This part closes the underside of the front box of a small indoor robot and keeps dust and fingers away from two gearmotors. Measured from the inner face of the nose wall, the box's centre line and its open lower edge, the room is 211 mm wide, 61 mm deep and 48 mm high; the motors are 30 mm across, with their axes 33 mm back and 25 mm up. M3 screws come through the nose wall from outside at 98 mm each side, 38 mm up, and at 42 mm each side, 23 mm up, the lower pair also holding a lightweight bracket for an ultrasonic sensor; the part must come off downward past a cable grommet, 15.6 mm across and standing 1.5 mm into the box, 14 mm to the right of centre as seen from the front and 27 mm up, and five are needed a year.

The load is little more than the part's own weight, so 1.5 mm aluminium 5052 is enough. It is laser-cut, folded once, tumbled and powder-coated yellow.

All the screws come through one wall, so a single flange against that wall does the holding. It is 45 mm high, which leaves 7 mm above the centres of the upper holes. The floor measures 210 × 60.5 mm, with 0.5 mm of air at the sides and rear.

Nobody can hold a nut inside the closed box. The four flange holes are therefore 4.2 mm, for M3 clinch nuts.

The grommet would block a plain flange on its way down. A notch 21 mm wide, rounded about the grommet's axis and open at the top, lets the floor drop past with 2.7 mm to spare on each side.

The part in CadQuery (millimetres):

```python
"""Front floor."""

import cadquery as cq

CLINCH_HOLE = 4.2
BODY_W, BODY_H, BODY_TOP = 215, 50, 75
WALL, THIN = 2, 1.5  # shells; floors, brackets and wheel plates
FRONT_L = 65
BODY_BOTTOM = BODY_TOP - BODY_H
SIDE_X = BODY_W / 2
FLOOR_GAP = 0.5
NOSE_SCREW_X, NOSE_SCREW_Z, NOSE_FLANGE_H = 98, 63, 45
NOSE_NOTCH = 21
RANGER_Z = 52
RANGER_SOCKET_X = 14
BRACKET_Z = 48
BRACKET_SCREW_X = 42
SIDES = (-1, 1)

NOSE_SCREWS = [(s * NOSE_SCREW_X, NOSE_SCREW_Z - BODY_BOTTOM) for s in SIDES]
BRACKET_SCREWS = [(s * BRACKET_SCREW_X, BRACKET_Z - BODY_BOTTOM) for s in SIDES]

depth = FRONT_L - 2 * WALL - FLOOR_GAP

# a sheet bent with an inside radius of one thickness
floor = (
    cq.Workplane("YZ")
    .polyline([(0, 0), (depth, 0), (depth, THIN), (THIN, THIN), (THIN, NOSE_FLANGE_H), (0, NOSE_FLANGE_H)])
    .close()
    .extrude(SIDE_X - WALL - FLOOR_GAP, both=True)
    .edges(cq.selectors.NearestToPointSelector((0, 0, 0)))
    .fillet(2 * THIN)
    .edges(cq.selectors.NearestToPointSelector((0, THIN, THIN)))
    .fillet(THIN)
)

holes = (
    cq.Workplane("XZ")
    .pushPoints(NOSE_SCREWS + BRACKET_SCREWS)
    .circle(CLINCH_HOLE / 2)
    .extrude(-THIN)
)

# open upward, so that the floor drops past the grommet
notch = (
    cq.Workplane("XZ")
    .center(RANGER_SOCKET_X, NOSE_FLANGE_H)
    .slot2D(2 * (BODY_BOTTOM + NOSE_FLANGE_H - RANGER_Z) + NOSE_NOTCH, NOSE_NOTCH, 90)
    .extrude(-THIN)
)

result = floor.cut(holes).cut(notch)
```
